- The front surround of a machine's control head; it frames two sloping operator panels and hides their boards.
- Datum: the machine's centre line (x), the floor (z) and the head's flat front face (depth).
- Head face: x -380 to 330 from z 959 to 1,125, and x -194 to 140 down to z 750.
- Display recess: opening x -171 to 98, z 804 to 980. Its boards reach 71 mm behind the surround's front face, and their plugs need about 15 mm more.
- Keypad recess: opening x 120 to 299, z 975 to 1,096.
- Name strip on the front: x -306 to 66, z 1,055 to 1,100.
- Fixing: three brackets, welded inside the surround, take M5 screws from within the head.
- Load: a person leaning on it with 200 N.
- Touched by hands all day, indoors.
- Quantity: 120 a year.

The display hangs lower than the keypad, so the outline is a T: a bar of 676 x 161 mm with a chin 312 mm wide and 172 mm deep. A plain rectangle would hang below the head on both sides with nothing behind it.

It is one blank of 1.52 mm DC01, laser cut and bent, which needs no tooling at 120 a year. The walls are 92 mm deep. That leaves about 20 mm behind the boards for plugs, and the walls' rear edges meet the head, so a push goes into them edge-on.

The chin's two sides have no folded wall. At an inside corner, two neighbouring walls would need the same piece of the flat blank. Separate plates close those sides.

Both windows have 2 mm corners, and exposed cut edges are broken by 0.3 mm for the hands.

The model, in build123d:

```python
"""Bezel; y runs to the rear, and the head's front face lies at y = 60."""

from collections import Counter
from math import atan2, cos, degrees, radians, sin, tan
from build123d import *

SHEET = 1.52
BEND_R, RELIEF, CORNER_GAP = 2, 2, 0.2
EDGE_BREAK = 0.3
HEAD_Y = 60
BEZEL_X, BEZEL_Y, BEZEL_Z = (-354, 322), -32, (958, 1119)
CHIN_X, CHIN_Z = (-188, 124), 786
DISPLAY_HOOD = dict(x=(-171, 98), z=(804, 980), foot=-12, tilt=17, length=140)
KEYPAD_HOOD = dict(x=(120, 299), z=(975, 1096), foot=-20, tilt=13, length=106)
CUT = Mode.SUBTRACT
BACK = (0, 1, 0)


def sind(angle):
    return sin(radians(angle))


def cosd(angle):
    return cos(radians(angle))


def tand(angle):
    return tan(radians(angle))


def span(pair):
    return pair[1] - pair[0]


def prism(corners, z, plane=Plane.XY, radius=0, mode=Mode.ADD):
    """A polygon, its corners rounded, extruded between two heights over a plane."""
    with BuildSketch(plane.offset(z[0]), mode=Mode.PRIVATE) as section:
        Polygon(*corners, align=None)
        if radius:
            fillet(section.vertices(), radius)
    extrude(section.sketch, span(z), dir=plane.z_dir, mode=mode)


def window(x, y, z, plane=Plane.XY, radius=0, mode=CUT):
    prism([(x[0], y[0]), (x[1], y[0]), (x[1], y[1]), (x[0], y[1])], z, plane, radius, mode)


def flange(start, end, out, normal, t, legs, r, grow):
    """Bends and legs that leave a sheet's edge; legs are (angle, length between mould lines)."""
    along, here, solids = (end - start).normalized(), start, []
    setbacks = [(r + t * (angle > 0)) * tand(abs(angle) / 2) for angle, _ in legs] + [0]
    for k, (angle, length) in enumerate(legs):
        hinge = Axis(here + normal * (r + t if angle > 0 else -r), out.cross(normal) * (1 if angle > 0 else -1))
        root = Face(Wire.make_polygon([here, here + (end - start), here + (end - start) + normal * t, here + normal * t]))
        solids.append(Solid.revolve(root, abs(angle), hinge))
        out, normal = out * cosd(angle) + normal * sind(angle), normal * cosd(angle) - out * sind(angle)
        here = hinge.position - normal * (r + t if angle > 0 else -r)
        a, b = here - along * grow[0], here + (end - start) + along * grow[1]
        flat = length - setbacks[k] - setbacks[k + 1]
        solids.append(Solid.extrude(Face(Wire.make_polygon([a, b, b + normal * t, a + normal * t])), out * flat))
        here += out * flat
    return solids


def folded(corners, normal, walls, t=SHEET, r=BEND_R):
    """A sheet with these corners, its thickness toward normal. walls: {edge: height, or [(angle, length), ...]}."""
    corners, normal, count = [Vector(c) for c in corners], Vector(normal).normalized(), len(corners)
    walls = {k: legs if isinstance(legs, list) else [(90, legs)] for k, legs in walls.items()}
    ways = [(corners[(k + 1) % count] - corners[k]).normalized() for k in range(count)]
    hand = 1 if sum(corners[k - 1].cross(corners[k]).dot(normal) for k in range(count)) > 0 else -1
    outs = [way.cross(normal) * hand for way in ways]
    backs = [(r + t * (walls[k][0][0] > 0)) * tand(abs(walls[k][0][0]) / 2) if k in walls else 0 for k in range(count)]
    turns = [degrees(atan2(ways[k - 1].cross(ways[k]).dot(normal) * hand, ways[k - 1].dot(ways[k]))) for k in range(count)]
    web = [corners[k] + (ways[k] * backs[k - 1] - ways[k - 1] * backs[k]) / sind(turns[k]) for k in range(count)]
    solids, reliefs = [Solid.extrude(Face(Wire.make_polygon(web)), normal * t)], []
    for k, legs in walls.items():
        ends, grow = [], []
        for corner, neighbour, inward in ((k, (k - 1) % count, ways[k]), ((k + 1) % count, (k + 1) % count, -ways[k])):
            notched = turns[corner] < 0 or neighbour in walls
            trim = RELIEF if turns[corner] < 0 else RELIEF / 2 if notched else 0
            ends.append(web[corner] + inward * trim)
            grow.append(trim + r * tand(turns[corner] / 2) - CORNER_GAP if neighbour in walls else 0)
            if notched:
                centre = web[corner] + inward * (trim - RELIEF / 2)
                reliefs.append(Solid.make_cylinder(RELIEF / 2, t, Plane(centre, z_dir=normal)))
        solids += flange(*ends, outs[k], normal, t, legs, r, grow)
    solids[0] = solids[0].cut(*reliefs) if reliefs else solids[0]
    add(solids)


def break_edges(panel, size):
    """Breaks a panel's outline, windows and slots on both faces; round holes, reliefs and the inside of closed corners stay as they are cut."""
    if not size:
        return
    faces = panel.faces()
    skin = list(faces.filter_by(GeomType.PLANE).sort_by(SortBy.AREA)[-2:])
    for face in skin:  # both faces run on over each bend
        for edge in face.edges().filter_by(GeomType.LINE):
            skin += [f for f in faces if f not in skin and edge in f.edges() and f.normal_at(edge @ 0.5).dot(face.normal_at(edge @ 0.5)) > 0.999]
    sides = Counter(edge for face in skin for edge in face.edges().filter_by(GeomType.LINE))
    rim = ShapeList(edge for edge, count in sides.items() if count == 1 and edge.length > 4 * RELIEF)
    chamfer([edge for edge in rim if not any(CORNER_GAP / 2 < edge.distance_to(other) < SHEET / 2 for other in rim.filter_by(Axis(edge)))], size)


edge_break = EDGE_BREAK

(left, right), (under, top), deep = BEZEL_X, BEZEL_Z, HEAD_Y - BEZEL_Y
outline = [(left, top), (right, top), (right, under), (CHIN_X[1], under), (CHIN_X[1], CHIN_Z), (CHIN_X[0], CHIN_Z), (CHIN_X[0], under), (left, under)]
with BuildPart() as bezel:
    folded([(x, BEZEL_Y, z) for x, z in outline], BACK, {k: deep for k in (0, 1, 2, 4, 6, 7)})
    for hood in (DISPLAY_HOOD, KEYPAD_HOOD):
        window(hood["x"], hood["z"], (-BEZEL_Y - SHEET, -BEZEL_Y), Plane.XZ, radius=2)
    break_edges(bezel, edge_break)

result = bezel.part
```
